A pool cleaner is sucked clean and pushed along by this pump propeller, which has to move about 120 L/min of chlorinated water, with fine grit in it, at up to 3,500 rpm; the yearly need is 40,000. It runs in a duct of 51.8 mm bore on a 3.175 mm motor shaft with a flat 1.1 mm from the axis; measured from the motor's face, a clip on the shaft forms a shoulder at 16 mm, and an M3 thread for a locknut begins at 32 mm. The motor gives 45 mN m in steady running and 180 mN m when stalled. It turns clockwise seen from the nut, and the water has to be blown away from the motor.

A diameter of 50 mm leaves 0.9 mm round the tips, enough for grit to pass. With a 30 mm pitch at 3,500 rpm, the blades would move 200 L/min without slip, so 120 asks for 60 % of that. A coarser pitch would take more torque, and I estimate that this one already uses 40 of the 45 mN m.

Four blades sweep 64 degrees each, 256 in all. They don't overlap seen along the shaft, so a two-part mould opens straight, with its parting face winding along the blades.

Glass-filled PP keeps thin blades stiff and doesn't swell in water. Measured along the shaft, they taper from 2.6 mm at the root to 1.4 mm at the tip, and thin to 40 % of that at their edges to cut drag. Square to its faces, a blade is only about 1.7 mm thick at the hub, as it leans by 47 degrees there.

The hub is 17 mm long, so it covers the first millimetre of thread and the nut clamps it against the clip. At a stall, the flat sees about 17 MPa over the half that bears.

The model, in CadQuery:

```python
"""Propeller, along z away from the motor; z = 0 is the hub's end at the clip, 16 mm from the motor's face."""

import math
import cadquery as cq

SHAFT_D = 3.175
SHAFT_FLAT = 1.1
SHAFT_PLAY = 0.12
PROP_L = 17
PROP_D = 50
PROP_HUB_D = 9
BLADES = 4
BLADE_PITCH = 30
BLADE_SWEEP = 64
BLADE_AT = 12.4
BLADE_ROOT_T, BLADE_TIP_T, BLADE_EDGE_SHARE, HUB_WAIST = 2.6, 1.4, 0.4, 7.8


def slope(angle):
    return math.tan(math.radians(angle))


def polar(r, angle):
    return r * math.cos(math.radians(angle)), r * math.sin(math.radians(angle))


def turned(points):
    """A solid of revolution about z, from (r, z) corners."""
    return cq.Workplane("XZ").polyline(points).close().revolve(360, (0, 0, 0), (0, 1, 0))


def blade_plane(angle):
    """The radial plane of a blade at this angle from its middle, its origin on the blade's helix."""
    return cq.Plane(
        origin=(0, 0, BLADE_AT + BLADE_PITCH * angle / 360),
        xDir=(*polar(1, angle), 0),
        normal=(*polar(1, angle - 90), 0),
    )


def section(plane, points):
    """A closed outline on the plane, from its local corners."""
    return cq.Wire.makePolygon([plane.toWorldCoords(p) for p in points], close=True)


BLADE_ANGLES = [BLADE_SWEEP * (k / 8 - 0.5) for k in range(9)]


def under_blade(reach, above=0):
    """The room beneath a blade's middle surface, down to the hub's waist."""
    sections = []
    for angle in BLADE_ANGLES:
        plane = blade_plane(1.05 * angle)
        low = HUB_WAIST - 1 - plane.origin.z
        sections.append(section(plane, [(3, low), (reach, low), (reach, above), (3, above)]))
    return cq.Workplane(obj=cq.Solid.makeLoft(sections))


def make_blade():
    sections = []
    for angle in BLADE_ANGLES:
        thin = 1 - (1 - BLADE_EDGE_SHARE) * (2 * angle / BLADE_SWEEP) ** 2
        root, tip = thin * BLADE_ROOT_T / 2, thin * BLADE_TIP_T / 2
        sections.append(section(
            blade_plane(angle),
            [(PROP_HUB_D / 2 - 1, -root), (PROP_D / 2, -tip), (PROP_D / 2, tip), (PROP_HUB_D / 2 - 1, root)],
        ))
    return cq.Workplane(obj=cq.Solid.makeLoft(sections))


def make_propeller():
    blade = make_blade()
    r, lean = PROP_HUB_D / 2, (PROP_L - HUB_WAIST) * slope(1)
    # Under each blade the hub's draft runs the other way
    heel = turned(
        [(0, HUB_WAIST), (r + 0.05, HUB_WAIST), (r + 0.05 + lean, PROP_L), (0, PROP_L)]
    ).intersect(under_blade(r + 1, 0.2))

    propeller = turned([(0, 0), (r - 0.5, 0), (r, HUB_WAIST), (r - lean, PROP_L), (0, PROP_L)])
    for part in (heel, blade):
        for k in range(BLADES):
            propeller = propeller.union(part.rotate((0, 0, 0), (0, 0, 1), 360 / BLADES * k))

    flat = (
        cq.Workplane("XY")
        .box(2, 4, PROP_L, centered=(False, True, False))
        .translate((SHAFT_FLAT + SHAFT_PLAY / 2, 0, 0))
    )
    shaft = cq.Workplane("XY").circle((SHAFT_D + SHAFT_PLAY) / 2).extrude(PROP_L).cut(flat)
    return propeller.cut(shaft)


result = make_propeller()
```
